Carrying the tool drive of a 16 kg robot, this part swings about the wrist's bend axis, the datum here. On the near side it runs on a 35 × 47 × 7 mm bearing, 50 to 57 mm from the middle. On the far side it is joined, 58 mm out, to a separate driven cheek that brings 63 N m, 137 at peak. The forearm's tip fills the space between: a barrel of 45 mm radius, with a flange of 62 mm radius between 30 and 40 mm out on the far side. A 9 mm wide belt comes down outside the near bearing to a cross shaft 67.5 mm below the axis, in two 22 mm bearings between 26 and 57 mm out. The shaft's mitre gears need grease. They turn a reducer that seats 104 mm below the axis: pilot 62 mm, twelve M4 screws on a 93 mm circle. Make 150 a year.

With the far cheek separate, this part can be an L: one cheek and a bridge, which slides sideways over the forearm's tip. I cast it in A356 and mill its pockets from the solid, since they are small and must lie true to the bearings.

The near cheek stands from 50 to 81 mm out. A belt room 24 mm deep is milled into it from outside, with a threaded hole for an idler that sets the belt. The bridge's top lies 65 mm below the axis, 3 mm clear of the forearm's flange.

The gears need more height than that, so a hump rises over them to 49 mm, still 4 mm from the barrel. The gear room is milled from below through the reducer's seat, so the reducer closes it, and has a grease inlet and outlet. Four M6 screws hold the cheek. Its two dowel holes are reamed only after both sides have settled on their bearings, so that neither is strained.

The model, in FreeCAD:

```python
"""Yoke."""

import math
import FreeCAD as App
import Part
from FreeCAD import Vector

STOCK = 3  # machining allowance on castings
DRAFT = 1.5  # degrees
LEAD = 0.5  # lead-in chamfer
MARK_D, MARK_DEPTH = 3, 1.5  # drilled marks that meet across a joint where its encoder is set
PITCH = {4: 0.7, 6: 1}  # metric threads
CROSS_FACE = 26
JOURNAL_END = 57
YOKE_IN = 50
YOKE_OUT = 81
YOKE_FAR = 58
YOKE_HALF = 39
YOKE_LOW = -99
NOSE_SEAT = -104
NOSE_BOSS_D = 113
CROSS_DROP = 67.5  # wrist belt, between its pulleys
IDLER_X = 15.3
IDLER_D = 19
IDLER_THROW = 1.5
REDUCER_PILOT, REDUCER_BACK = 62, 15.5
REDUCER_CIRCLE, REDUCER_SCREWS, REDUCER_SCREW = 93, 12, 4
B6807_D = 47
BF608_D = 22
X = Vector(1, 0, 0)
Y = Vector(0, 1, 0)
Z = Vector(0, 0, 1)
XY = App.Rotation()
XZ = App.Rotation(X, 90)
YZ = App.Rotation(Vector(1, 1, 1), 120)
POINT = math.tan(math.radians(20))  # a 140 degree drill


def corners(points):
    """For each corner (u, v) or (u, v, radius): where it starts, its arc's middle if it is round, and where it ends."""
    turns = []
    for k, point in enumerate(points):
        p = Vector(point[0], point[1], 0)
        size = point[2] if len(point) > 2 else 0
        if not size:
            turns.append((p, None, p))
            continue
        before, after = points[k - 1], points[(k + 1) % len(points)]
        a = (Vector(before[0], before[1], 0) - p).normalize()
        b = (Vector(after[0], after[1], 0) - p).normalize()
        half = a.getAngle(b) / 2
        run = size / math.tan(half)
        middle = p + (a + b).normalize() * (size / math.sin(half) - size)
        turns.append((p + a * run, middle, p + b * run))
    return turns


def outline(points, origin, turn):
    """A wire through corners (u, v) or (u, v, radius)."""
    place = App.Placement(origin, turn)
    turns = corners(points)
    edges = []
    for k, (start, middle, end) in enumerate(turns):
        following = turns[(k + 1) % len(turns)][0]
        if middle is not None:
            edges.append(Part.Arc(place.multVec(start), place.multVec(middle), place.multVec(end)).toShape())
        if (following - end).Length > 1e-6:
            edges.append(Part.LineSegment(place.multVec(end), place.multVec(following)).toShape())
    return Part.Wire(edges)


def oblong(w, h, r, u, v):
    return [(u - w / 2, v - h / 2, r), (u + w / 2, v - h / 2, r), (u + w / 2, v + h / 2, r), (u - w / 2, v + h / 2, r)]


def spun(points, spot=Vector(0, 0, 0), way=Z):
    """A turned piece, from half its section (radius, z), standing on spot."""
    solid = Part.Face(outline(points, Vector(0, 0, 0), XZ)).revolve(Vector(0, 0, 0), Z, 360)
    return solid.transformed(App.Placement(spot, App.Rotation(Z, way)).toMatrix())


def drilled(way, spots, d, depth, above=0):
    """Drilled holes: spots on the surface; above: cast metal over the spots."""
    r = d / 2
    section = [(0, above), (r, above), (r, -depth), (0, -depth - r * POINT)]
    return [spun(section, spot, way) for spot in spots]


def tapped(way, spots, d, depth, above=0):
    r, core, further = d / 2, (d - PITCH[d]) / 2, 2 * PITCH[d]
    section = [(0, above), (r, above), (r, -depth), (core, -depth), (core, -depth - further), (0, -depth - further - core * POINT)]
    return [spun(section, spot, way) for spot in spots]


YOKE_OUTLINE = [(-YOKE_HALF + 2, YOKE_LOW - 2, 6), (YOKE_HALF - 2, YOKE_LOW - 2, 6), (YOKE_HALF, 30, 9), (0, 42, 60), (-YOKE_HALF, 30, 9)]
COVER_HOLES = [Vector(x, -YOKE_OUT, z) for x in (-31, 31) for z in (25, -27, -88)]
CHEEK_HOLES = [Vector(x, YOKE_FAR, -75) for x in (-27, -9, 9, 27)]
CHEEK_DOWELS = [Vector(x, YOKE_FAR, -85) for x in (-18, 18)]
NOSE_ANGLES = [math.radians(15 + k * 360 / REDUCER_SCREWS) for k in range(REDUCER_SCREWS)]
NOSE_HOLES = [Vector(REDUCER_CIRCLE / 2 * math.cos(a), REDUCER_CIRCLE / 2 * math.sin(a), NOSE_SEAT) for a in NOSE_ANGLES]
IDLER = Vector(IDLER_X, -JOURNAL_END, -CROSS_DROP / 2)
IDLER_SCREW = IDLER + Z * IDLER_THROW
YOKE_PORTS = [Vector(-30, 8, -60), Vector(-54.5, -11, -82)]  # grease inlet and outlet


def angle(x):
    """Near cheek and bridge: their drafted section at x."""
    d = abs(x) * math.tan(math.radians(1.2))
    near, far, low = -YOKE_OUT - STOCK - 1 + d, YOKE_FAR + STOCK + 1 - d, YOKE_LOW - 1 + d
    return outline([(near, low), (far, low), (far, -65 - d, 4 - d), (-YOKE_IN - d, -65 - d, 3 + d), (-YOKE_IN - d, 60 - d), (near, 60 - d)], X * x, YZ)


def hump(x):
    """Over the gears: the drafted section at x."""
    d = abs(x) * math.tan(math.radians(DRAFT))
    near, far, low, high = -YOKE_IN - 6 + d, 23 - d, -70 + d, -49 - d
    return outline([(near, low), (far, low), (far, high, 6 - d), (near, high)], X * x, YZ)


def yoke_casting():
    body = Part.makeLoft([angle(x) for x in (-YOKE_HALF - 1, 0, YOKE_HALF + 1)], True, True)
    side = Part.Face(outline(YOKE_OUTLINE, Y * -100, XZ)).extrude(Y * 200)
    body = body.common(side)

    cover = Part.makeLoft([hump(x) for x in (-25, 0, 25)], True, True)
    cover = cover.makeFillet(4, [e for e in cover.Edges if abs(e.CenterOfMass.x) > 24.9])

    port = spun([(0, 0), (13 / 2 + 12 * 0.04, 0), (13 / 2, 12, 1.5), (0, 12)], YOKE_PORTS[0] + X * 12, -X)
    low = NOSE_SEAT - STOCK
    nose = spun([(0, low - 2), (NOSE_BOSS_D / 2, low - 2), (NOSE_BOSS_D / 2 - 1, -74, 6), (0, -67)])
    return body.fuse(cover).fuse(port).fuse(nose).removeSplitter()


room = YOKE_OUT - JOURNAL_END
wide = 2 * YOKE_HALF + 10
square = NOSE_BOSS_D + 8
pilot_r, pilot_depth = REDUCER_PILOT / 2, REDUCER_BACK + 1

cutters = [
    # cover seat
    Part.makeBox(wide, STOCK + 3, 156, Vector(-wide / 2, -YOKE_OUT - STOCK - 3, -30 - 156 / 2)),
    # idler room
    Part.makeCylinder((IDLER_D + 6) / 2, room, IDLER, -Y),
    # belt room
    Part.Face(outline(oblong(50, 114, 20, 0, -31), Y * -JOURNAL_END, XZ)).extrude(Y * -room),
    # bearing bore
    Part.makeCylinder(B6807_D / 2, JOURNAL_END - YOKE_IN + 2, Vector(0, 2 - YOKE_IN, 0), -Y),
    # cross shaft bore
    Part.makeCylinder(BF608_D / 2, JOURNAL_END - CROSS_FACE + 1, Vector(0, 1 - CROSS_FACE, -CROSS_DROP), -Y),
    # cheek seat
    Part.makeBox(wide, STOCK + 3, 50, Vector(-wide / 2, YOKE_FAR, -84 - 50 / 2)),
    # reducer seat
    Part.makeBox(square, square, STOCK + 3, Vector(-square / 2, -square / 2, NOSE_SEAT - STOCK - 3)),
    # reducer pilot, with a lead-in
    spun([(0, 0), (pilot_r, 0), (pilot_r, pilot_depth - LEAD), (pilot_r + LEAD, pilot_depth), (0, pilot_depth)],
         Z * (NOSE_SEAT + pilot_depth), -Z),
    # gear room
    Part.Face(outline(oblong(38, 19 + CROSS_FACE, 7.5, 0, (19 - CROSS_FACE) / 2), Z * (14.5 - CROSS_DROP), XY)).extrude(Z * -36),
]
cutters += tapped(-Y, COVER_HOLES, 4, 10)  # cover screws
cutters += tapped(-Y, [IDLER_SCREW], 4, JOURNAL_END - YOKE_IN + 2)  # idler screw
cutters += tapped(Y, CHEEK_HOLES, 6, 15)  # cheek screws
cutters += tapped(-Z, NOSE_HOLES, REDUCER_SCREW, 11)  # reducer screws
cutters += drilled(Z, [Vector(0, -YOKE_IN - 6, 39.5)], MARK_D, MARK_DEPTH, 1)  # zero mark
cutters += tapped(-X, YOKE_PORTS, 6, 14, 2)  # grease ports
cutters += drilled(-X, YOKE_PORTS[1:], 4, 38)  # grease way
cutters += drilled(Y, CHEEK_DOWELS, 5, 10)  # cheek dowels, reamed to the floor

yoke = yoke_casting().cut(cutters).removeSplitter()

result = yoke
Part.show(result)
```
